The gas parts of a coating machine are built up on the bench and then hung in the cabinet as one unit. Design the panel that carries them.

Datum: left end, seen from behind the panel, of the lower of two frame rails, on its axis. The rails are 474 mm long and 40 mm high, the second 135 mm above the first, with posts at both ends. They have M5 threads at x = 14 and 455.
- A heated gas manifold (150 °C) stands on 4 mm insulating spacers, with M5 screws from behind at x = 122 and 346, z = -60. With its valves and bottles it weighs about 12 kg, centred 30 mm before the panel.
- Two flow controllers are centred on x = 185, at z = 95 and 45. Each has M4 threads at (-34.5, -9) and (34.5, 9) from its centre.
- A cable grommet for a 30 mm hole sits at (345, 65).
- Heater jackets on the bottles reach up to z = -86, and back past the panel's plane.

Annual need: 30.

All the neighbours bolt to one plane, so a flat sheet with holes is enough. I use 3 mm 5052, laser cut, with no bends and no paint. It stays light, as the loaded unit has to be lifted into the cabinet.

The sheet is 457 x 235 mm and fits between the posts. Its lower edge is at z = -85, 1 mm above the bottle jackets, which would otherwise run into it.

The manifold hangs below the lower rail, so the sheet is bent there: 12 x 9.81 N x 30 mm is 3.5 N m. Over the full width, 457 x 3²/6 = 686 mm³, that is about 5 MPa, with more close to the two screws.

Holes for M5 are 5.5 mm and for M4 4.5 mm. That lets the manifold, held at only two points, be lined up with its pipes before it is tightened.

The part in CadQuery (millimetres):

```python
"""Gas panel. The brief's datum lies at x = 640, y = -23, z = 500 here; the manifold stands before the face at y = 0."""

import cadquery as cq

GAS_RAIL_Z = (500, 635)
GAS_PANEL_X, GAS_PANEL_Z, GAS_PANEL_T, GAS_PANEL_SCREW_X = (646, 1103), (415, 650), 3, (654, 1095)
MFC_X = 825
MFC_Z = (595, 545)
MFC_HOLES = [(-34.5, -9), (34.5, 9)]
MANIFOLD_Z = 440
MANIFOLD_SCREW_X = (762, 986)
CABLE_HOLE = 30
PANEL_CROSSING = (985, 565)
CLEAR = {3: 3.4, 4: 4.5, 5: 5.5, 6: 6.6, 8: 9}

panel = (
    cq.Workplane("XZ")
    .moveTo(sum(GAS_PANEL_X) / 2, sum(GAS_PANEL_Z) / 2)
    .rect(GAS_PANEL_X[1] - GAS_PANEL_X[0], GAS_PANEL_Z[1] - GAS_PANEL_Z[0])
    .extrude(GAS_PANEL_T)
    .edges("|Y")
    .fillet(5)
)
panel = (
    panel.pushPoints([(x, z) for x in GAS_PANEL_SCREW_X for z in GAS_RAIL_Z] + [(x, MANIFOLD_Z) for x in MANIFOLD_SCREW_X])
    .circle(CLEAR[5] / 2)
    .cutBlind(GAS_PANEL_T)
)
panel = (
    panel.pushPoints([(MFC_X + u, z + v) for z in MFC_Z for u, v in MFC_HOLES])
    .circle(CLEAR[4] / 2)
    .cutBlind(GAS_PANEL_T)  # MFC foot
)
panel = panel.pushPoints([PANEL_CROSSING]).circle(CABLE_HOLE / 2).cutBlind(GAS_PANEL_T)

result = panel
```
